Two of these rails, 600 a year, are the feet of a wafer cassette weighing 3.7 kg full, which stands in a 350 °C oven on rods 30 mm apart that run across the rails. Each rail fills the 187.5 mm between a front and a rear plate, on legs 7.5 mm wide, and is held at each end by two M2.5 screws on its centreline, 5 and 20 mm above its underside, which reach 7.2 mm into the front end and 6 mm into the rear. Wafers of 100 mm radius hang above, centred 60.25 mm to the side of the rail's centreline and 110.45 mm above its underside, and must not be touched.

Rods 30 mm apart call for a continuous foot, and a plain flat bar gives one. I take 6 x 25 mm 7075-T6, sawn, with both ends milled to length from one zero, then drilled, tapped and hard anodised.

The 6 mm width suits the 7.5 mm legs and leaves 1.75 mm of metal on each side of an M2.5 thread. An M4 thread would leave only 1 mm.

The 25 mm height holds both screws and still passes 3 mm under the nearest wafer's rim. Strength does not decide it: the whole 36 N on the middle of one rail gives 36 x 187.5 / 4 / 625 mm³ = 2.7 MPa.

The holes are 8.5 mm deep, past the tips of both screw lengths, so one drilling pattern serves both ends and the rail fits either way round.

The part in FreeCAD (millimetres):

```python
"""Foot rail."""

import FreeCAD as App
import Part
from FreeCAD import Vector

LENGTH = 200.5
FRONT_T = 9
LEG_IN, LEG_OUT = 56.5, 64
REAR_T = 4
PANEL_END = LENGTH - REAR_T
RAIL_T, RAIL_H, RAIL_R = 6, 25, 0.5
RAIL_X, RAIL_L = (LEG_IN + LEG_OUT) / 2, PANEL_END - FRONT_T
M2_5 = 2.5
RAIL_THREAD = 8.5
RAIL_SCREWS = [(RAIL_X, z) for z in (5, 20)]

rail = Part.makeBox(RAIL_T, RAIL_L, RAIL_H, Vector(-RAIL_T / 2, 0, 0))
long_edges = [e for e in rail.Edges if e.BoundBox.YLength > RAIL_L / 2]
rail = rail.makeFillet(RAIL_R, long_edges)

holes = [
    Part.makeCylinder(M2_5 / 2, RAIL_THREAD, Vector(0, y, z), Vector(0, 1, 0))
    for y in (0, RAIL_L - RAIL_THREAD)
    for _, z in RAIL_SCREWS
]
rail = rail.cut(holes)

result = rail
Part.show(result)
```
